Eight of these a year put a robot's drive motors into mesh with their gearboxes. Distances run from the motor's mounting face. The 8 mm shaft has a circlip whose outer face, at 4 mm, is the seat; a 2 mm key from 10.5 to 22.5 mm reaches 4.9 mm from the axis, and a push-on clip closes the stack at 22.5 mm. Up to 8.5 mm the shaft stands in a 19.1 mm housing hole. The mating wheel has 46 teeth of module 1.25, 20 degrees, profile shift -0.3, on an axis 37.5 mm away, with its teeth from 12 to 22 mm. The motor stalls at 2.43 N m, runs free at 5,310 rpm and reverses often, in grease. The gear must slide off when a motor is changed.

The centre distance leaves 14 teeth: 2 × 37.5 / 1.25 − 46. Unshifted, so few would be undercut, so the profile is shifted by +0.3, which also cancels the wheel's −0.3 and keeps the centres.

That makes the tips 20.75 mm across, too large for the 19.1 mm housing hole. The first 6.5 mm are therefore a plain 14 mm hub, and the teeth start beyond the housing. They are 12 mm wide and overlap the wheel's 10 mm at both ends.

Stall puts 2.43 / 0.00875 = 278 N on a tooth, roughly 278 / (10 × 1.25 × 0.3) = 74 MPa. Bending is mild; wear on a small, fast gear is the concern, hence case-hardened 16MnCr5. The blank is turned, hobbed and broached for the key, then hardened, and the 8 mm bore is ground afterwards to slide on the shaft. About 2.5 mm of steel remains between keyway and tooth root.

CAD program (build123d, mm):

```python
"""Motor pinion. Its hub's end lies on z = 0, on the circlip, 4 mm from the motor's mounting face; z points away from the motor."""

import math
from build123d import *

BACKLASH = 0.12
MOTOR_PINION = dict(module=1.25, teeth=14, shift=0.3, face=(6.5, 18.5), length=18.5, hub=14)
MOTOR_SHAFT = 8
MOTOR_KEY = 2
ON_FLOOR = (Align.CENTER, Align.CENTER, Align.MIN)
HANGING = (Align.CENTER, Align.CENTER, Align.MAX)


def bore(plane, spots, d, depth):
    """Holes that go down from a plane into the open part."""
    if spots:
        with Locations(*[plane.location * Pos(*spot) for spot in spots]):
            Cylinder(d / 2, depth, align=HANGING, mode=Mode.SUBTRACT)


def top(z):
    return Plane.XY.offset(z)


def polar(r, angle):
    return r * math.cos(angle), r * math.sin(angle)


def all_round(line, count):
    return [edge.rotate(Axis.Z, k * 360 / count) for k in range(count) for edge in line.edges()]


def gear(module, teeth, shift, face, length, hub):
    """A spur gear on its hub, 20 degree involute, a tooth on +x; not yet bored."""
    pressure, r = math.radians(20), module * teeth / 2
    base, tip, root = r * math.cos(pressure), r + module * (1 + shift), r - module * (1.25 - shift)
    involute = lambda a: math.tan(a) - a
    half = lambda at: (math.pi / 2 + 2 * shift * math.tan(pressure) - BACKLASH / module) / teeth + involute(pressure) - involute(math.acos(min(base / at, 1)))
    start, step = max(base, root), 2 * math.pi / teeth
    flank = (start, (start + tip) / 2, tip)
    with BuildLine() as tooth:
        for s in (-1, 1):
            ThreePointArc(*[polar(at, s * half(at)) for at in flank])
            if root < base:
                Line(polar(root, s * half(base)), polar(base, s * half(base)))
        ThreePointArc(polar(tip, -half(tip)), polar(tip, 0), polar(tip, half(tip)))
        ThreePointArc(polar(root, half(start)), polar(root, step / 2), polar(root, step - half(start)))
    with BuildPart() as wheel:
        with BuildSketch(top(face[0])):
            make_face(all_round(tooth, teeth))
        extrude(amount=face[1] - face[0])
        if face[1] - face[0] < length:
            Cylinder(hub / 2, length, align=ON_FLOOR)
    return wheel.part


with BuildPart() as pinion:
    add(gear(**MOTOR_PINION))
    bore(top(MOTOR_PINION["length"]), [(0, 0)], MOTOR_SHAFT, MOTOR_PINION["length"])
    Box((MOTOR_SHAFT + MOTOR_KEY) / 2, MOTOR_KEY, MOTOR_PINION["length"], align=(Align.MIN, Align.CENTER, Align.MIN), mode=Mode.SUBTRACT)

result = pinion.part
```
